A belt conveyor on castors stands on four legs of 40 mm square profile, and this part ties two of them together lengthwise, low down; the legs' facing sides are 622 mm apart, and an M5 screw can reach it through each leg, 148 mm above the floor, with 13.5 mm left to project from the leg. When someone pushes the conveyor with 100 N at a height of 800 mm, each end of the part must hold the leg square against 20 N m. It works indoors, and 40 are needed a year.

The part is a straight strut with a stiff joint at each end, so I saw it from stock 6063 profile, 622 long, and tap it. No other machining is needed.

A single M5 screw in the middle of each end has to hold 20 N m. It does so by pressing the end face against the leg, and the lever is half the profile's width. With a 35 mm profile that is 17.5 mm, so the screw must keep 20 / 0.0175 = 1,150 N of preload, which an M5 gives easily. A 20 mm profile would ask for 2,000 N and leave less in hand.

The profile's centre bore is 4.2, the tapping size for M5, so the thread needs no drilling. It is 16 deep for the 13.5 mm of screw. The profile has an 8 mm slot along each side.

CAD program (build123d, mm):

```python
"""Long brace, drawn upright: z runs along it from the middle of one end. On the conveyor it lies level."""

from build123d import *

UP, DOWN = (0, 0, 1), (0, 0, -1)
PITCH = {2: 0.4, 2.5: 0.45, 3: 0.5, 4: 0.7, 5: 0.8, 6: 1, 8: 1.25, 10: 1.5, 12: 1.75, 14: 2, 16: 2}
LEG_PITCH = (662, 328)
LEG = 40
PROFILE_THREAD = 16
BRACE = 35


def facing(point, way):
    return Plane(origin=point, z_dir=way).location


STANDING = (Align.CENTER, Align.CENTER, Align.MIN)


def bosses(points, way, d, length, mode=Mode.ADD):
    with Locations(*[facing(p, way) for p in points]):
        Cylinder(d / 2, length, align=STANDING, mode=mode)


def holes(points, way, d, depth):
    bosses(points, way, d, depth, Mode.SUBTRACT)


def tap_drill(m):
    return round(m - PITCH[m] + 0.001, 1)


def outline(points, radius=0):
    area = sum(a[0] * b[1] - b[0] * a[1] for a, b in zip(points, [*points[1:], points[0]]))
    with BuildSketch() as sketch:
        Polygon(*(points if area > 0 else points[::-1]), align=None)
        if radius:
            fillet(sketch.vertices(), radius)
    return sketch.sketch


def layer(sketch, z, mode=Mode.ADD):
    """An x-y sketch, from one height to another."""
    extrude(Plane.XY.offset(z[0]) * sketch, z[1] - z[0], dir=UP, mode=mode)


def t_slot(neck, lip, width, depth, floor):
    """Opens toward +y at y = 0."""
    half = [(neck / 2, 0), (neck / 2, -lip), (width / 2, -lip), (width / 2, -depth + (width - floor) / 2), (floor / 2, -depth)]
    return outline(half + [(-x, y) for x, y in half[::-1]])


def square_profile(side, slot):
    with BuildSketch() as profile:
        RectangleRounded(side, side, 1.5)
        with Locations(*[Rot(0, 0, turn) * Pos(0, side / 2) for turn in range(0, 360, 90)]):
            add(slot, mode=Mode.SUBTRACT)
        Circle(tap_drill(5) / 2, mode=Mode.SUBTRACT)
    return profile.sketch


def brace_profile():
    return square_profile(BRACE, t_slot(8, 3, 20, 11.5, 8))


profile = brace_profile()
length = LEG_PITCH[0] - LEG

with BuildPart() as bar:
    layer(profile, (0, length))
    holes([(0, 0, 0)], UP, 5, PROFILE_THREAD)
    holes([(0, 0, length)], DOWN, 5, PROFILE_THREAD)

result = bar.part
```
